- Joins the left and right lift cranks of a pallet truck, so that both forks rise together.
- Datum: its own axis, across the truck, and the truck's middle.
- Crank plates are welded round it in pairs, centred 175 mm each way.
- A hub is welded into each end. Its 10 mm head ends 256 mm from the middle, and it bears on a fixed 25 mm shaft mainly 246 mm out. The hub's seat for the bushes is 28 mm, so it needs an outside of about 50 mm.
- Load: 52 kN at each pair of plates, carried by the hub on that side. With an uneven load, up to 2 kN m of twist between the sides.
- Room: a fixed plate arches over it, 35.7 mm from the axis.
- It swings 40° at each lift.
- 60 a year.

Bending governs more than twist. Each pair of plates loads the tube 71 mm inside its bearing: 52 kN x 71 mm = 3.7 kN m, all along the middle.

For yield alone, a round tube of 63.5 mm with a 6.35 mm wall would do. It has a section modulus of 14,840 mm³, which gives 249 MPa. The full 2 kN m of twist adds 67 MPa of shear; combined, that is about 275 MPa, and S355 holds it without yielding.

Repeated lifts are harder on it, and they set the wall. The crank plates' welds run across the tube where it bends most, and a better steel doesn't help there. At 249 MPa a lift, a weld toe of class 80 (EN 1993-1-9) lasts 2 million x (80 / 249)³ = 66,000 lifts at this load, about a year at 200 a day. So the wall is 12.7 mm, and the extra metal lies inside. That gives 21,880 mm³, 169 MPa and about 212,000 such lifts, or three years at 200 a day. With the full twist, which adds 46 MPa of shear, the combined stress is about 187 MPa. After those 212,000 lifts the tube must be renewed with its crank plates, cracked or not. The weld toes are still to be checked for cracks at each yearly service.

The outside leaves 4 mm under the arched plate. The ends are bored to 50.8 mm for 36 mm, to take the hubs. That leaves 6.35 mm of wall there, but where the bores end the bending is down to 52 kN x 36 mm = 1.9 kN m, or 126 MPa, less than in the middle. Between them the 38.1 mm bore lets the 25 mm shaft run through from side to side.

The tube is sawn to 492 mm, so that each hub's head closes the end at 256 mm. It has no holes or slots: the plates slide over it and are welded all round. The bearing seats are finished in the hubs after welding, so the tube's bored ends need only plain turning.

The part in CadQuery (millimetres):

```python
"""Torque tube."""

import cadquery as cq

T6, T13 = 6.35, 12.7
FORK_W = 170
FORK_X = 175
TUBE_D = 63.5
HUB_HEAD = 10
HUB_ROOM = 36  # depth of the bored ends, which take the hubs
SHIM, END_PLAY, BUSH_FLANGE = 2, 0.5, 1.5  # shim rings of 0 to 4 mm, picked at assembly, take up the error of the weldments and leave this play a side

FORK_OUT = FORK_X + FORK_W / 2
TUBE_HALF = FORK_OUT - SHIM - END_PLAY - BUSH_FLANGE - HUB_HEAD
d = TUBE_D
wall = T13  # for the life of the crank plates' welds; T6 is left round the hubs
half = TUBE_HALF

tube = (
    cq.Workplane("XY")
    .circle(d / 2)
    .circle(d / 2 - wall)
    .extrude(half, both=True)
    .faces(">Z")
    .workplane()
    .hole(d - 2 * T6, HUB_ROOM)
    .faces("<Z")
    .workplane()
    .hole(d - 2 * T6, HUB_ROOM)
)

result = tube
```
